This is the moving base of a squeegee unit that strokes 500 mm at up to 500 mm/s. From its centre, with x across the stroke, it rests on two bearing blocks at x = ±190 mm, each with M6 threads 40 × 70 mm apart. Two 40 mm square cylinders, centred 39 mm before and behind, pass through it and hang from a bridge on top, screwed down by M5 at ±32, ±30 mm. Below hang four posts with M5 threads at x = ±32 and ±48, y = ±61.5 mm, and a belt clamp at x = −100 mm with M5 screws 26 × 36 mm apart. Buffers at x = −140 mm stand 602 mm apart; end walls stand 642 mm apart and side walls 454 mm. The squeegee pushes up with 196 N. Build rate: 20 a year.

Moving mass costs stroke force, so this is 9.53 mm aluminium 6061-T6, laser-cut, drilled, tapped and anodised.

The buffers fix the depth where they strike: 602 − 500 = 102 mm. The posts need more, so the middle widens to 136 mm over a width of 116 mm. At the end of the stroke it still clears the end wall by 3 mm. The overall width of 436 mm covers both bearing blocks and leaves 9 mm a side.

The cylinders pass through two notches 42 mm wide, open to the front and back edges. Between them a neck of 36 mm remains, the weakest section. Half the squeegee's push, 98 N, acts 158 mm inside each bearing block. That gives 15.5 N m and 28 MPa, without counting the bridge.

The bridge and belt clamp screw into threads in the plate; the posts and bearing blocks have their own, so they get clearance holes.

CAD program (CadQuery, mm):

```python
"""Slide plate."""

import cadquery as cq

PLATE_10 = 9.53
CLEAR = {3: 3.4, 4: 4.5, 5: 5.5, 6: 6.6, 8: 9, 10: 11}  # ISO 273
GUIDE_X = 190
BUSH_HOLES = (40, 70)
SLIDE_W = 436
SLIDE_L = 102
SADDLE_W = 116
SADDLE_L = 136
BRIDGE_SCREWS = (64, 60)
BELT_X = -100
GRIP_SCREWS = (26, 36)
BLADE_Y = 39
RAIL_X = 40
RUNNER_SIZE = (27, 45, 13)
BLADE_POST_T = 9.525
BLADE_POST_SCREW = 8
BLADE_POST_Y = BLADE_Y + (PLATE_10 + BLADE_POST_T) / 2 + RUNNER_SIZE[2]
BLADE_BODY = 40
BOTH = (-1, 1)


def corners(length, width):
    return [(i * length / 2, j * width / 2) for i in BOTH for j in BOTH]


BUSH_SCREWS = [(s * GUIDE_X + x, y) for s in BOTH for x, y in corners(*BUSH_HOLES)]
BLADE_POST_SCREWS = [(x + s * BLADE_POST_SCREW, y) for x, y in corners(2 * RAIL_X, 2 * BLADE_POST_Y) for s in BOTH]

plate = (
    cq.Workplane("XY")
    .rect(SLIDE_W, SLIDE_L)
    .extrude(PLATE_10)
    .union(cq.Workplane("XY").rect(SADDLE_W, SADDLE_L).extrude(PLATE_10))
    .pushPoints([(0, s * (BLADE_Y + BLADE_BODY / 2 - 1)) for s in BOTH])
    .rect(BLADE_BODY + 2, 2 * BLADE_BODY)
    .cutBlind(PLATE_10)
    .edges("|Z")
    .fillet(3)
)

plate = (
    plate.faces(">Z")
    .workplane(origin=(0, 0, PLATE_10))
    .pushPoints(BUSH_SCREWS)
    .hole(CLEAR[6])
    .pushPoints(BLADE_POST_SCREWS)
    .hole(CLEAR[5])
    .pushPoints([(BELT_X + x, y) for x, y in corners(*GRIP_SCREWS)] + corners(*BRIDGE_SCREWS))
    .hole(5)
)

result = plate
```
